Two channel uprights of a rising mast frame, with front flanges from x ±227 to ±281, must be held parallel at their feet against side forces of up to 2 kN, which come from rollers 43 mm behind the flanges' front faces; 150 frames a year. The same part has to trip an inductive switch, 12 mm across with 4 mm range, for the last 50 mm of the 1,475 mm stroke: the switch looks at it from the front at x 250, its face 22.5 mm ahead of the flanges, and its axis is 1,491 mm above the uprights' lowered feet. Fixed mast plates pass 25 mm ahead of the flanges.

A straight bar across the front flanges does both jobs. At 60 x 20 mm, side forces of 2 kN press or pull it with under 2 MPa. They act 53 mm behind its middle, so they also bend it with up to 106 N·m, which adds 27 MPa. That is still little for S355, so the switch and the room decide its section.

At 20 mm thick the bar's face comes within 2.5 mm of the switch, inside its range, and clears the fixed plates by 5 mm. It is 60 mm high and starts 6 mm above the feet. Its upper edge reaches the switch's axis 50 mm before the top. At the end of the stroke 10 mm of bar still lies below that axis, so the 12 mm switch stays fully covered.

The bar is 546 mm long and laps each flange by 46 mm, leaving 8 mm of flange at each side for the weld.

It is laser-cut from S355 plate, with its open edges broken by 0.3 mm, and needs no holes.

The part in CadQuery (millimetres):

```python
"""Low tie. Drawn flat: y is the height above the floor, with the uprights' lowered feet at y = 90; the face on the flanges lies at z = 0, and z points ahead."""

import cadquery as cq

EDGE_BREAK = 0.3                   # on cut edges that lie open to the hand
CHANNEL_H = 54
OUTER_X = 340
MAST_GAP = 5                                    # sideways between outer mast, inner mast and carriage; the uprights bow into it under load
INNER_X = OUTER_X - CHANNEL_H - MAST_GAP
LOW_TIE_Z, LOW_TIE_T = (96, 156), 20

deburred = True

tie = cq.Workplane("XY", origin=(0, LOW_TIE_Z[0], 0)).box(
    2 * (INNER_X - 8), LOW_TIE_Z[1] - LOW_TIE_Z[0], LOW_TIE_T, centered=(True, False, False)
)
if deburred:
    tie = tie.faces("|Z").edges().chamfer(EDGE_BREAK)

result = tie
```
